One washer should serve all seven shaft ends of a pipe-cutting machine, so 1,050 a year. Each is held by an M10 bolt in the shaft's end. The bolts are secured with thread locker and tightened only lightly.

- Two ends are 22 mm shafts, where the washer clamps a sprocket.
- Four are 25 mm axles, where it keeps a turning idler from sliding off. The idler has a 32 mm bush in its bore.
- One is the spindle, where it holds a bearing's inner ring of 35 mm bore.

On the sprockets and idlers it lies in a recess of 41 mm diameter, about 5 mm deep. Side loads are small. Expect water, coolant and grit.

The recess and the largest bore settle the diameter. At 40 mm the washer drops into the 41 mm recess, overlaps the idler's face by 4 mm all round outside its 32 mm bush, and still reaches 2.5 mm over the bearing's 35 mm bore. That lets one part do all seven ends.

It is 4 mm thick, which keeps it about 1 mm below the mouth of the recess. It would bend under an M10 bolt's full preload, so it relies on the light tightening and the thread locker. The hole is 11 mm, normal clearance for M10.

I turn it from free-cutting bar and part it off, with 0.5 mm chamfers so that no burr rubs on the idler. Blackening is enough on a part this easily replaced.

CAD program (CadQuery, mm):

```python
"""End washer."""

import cadquery as cq

CLEARANCE = {5: 5.5, 6: 6.6, 8: 8.4, 10: 11, 12: 12.2}
WASHER_D = 40
WASHER_T = 4
EDGE = 0.5

result = (
    cq.Workplane("XY")
    .circle(WASHER_D / 2)
    .circle(CLEARANCE[10] / 2)
    .extrude(WASHER_T)
    .edges("%CIRCLE")
    .chamfer(EDGE)
)
```
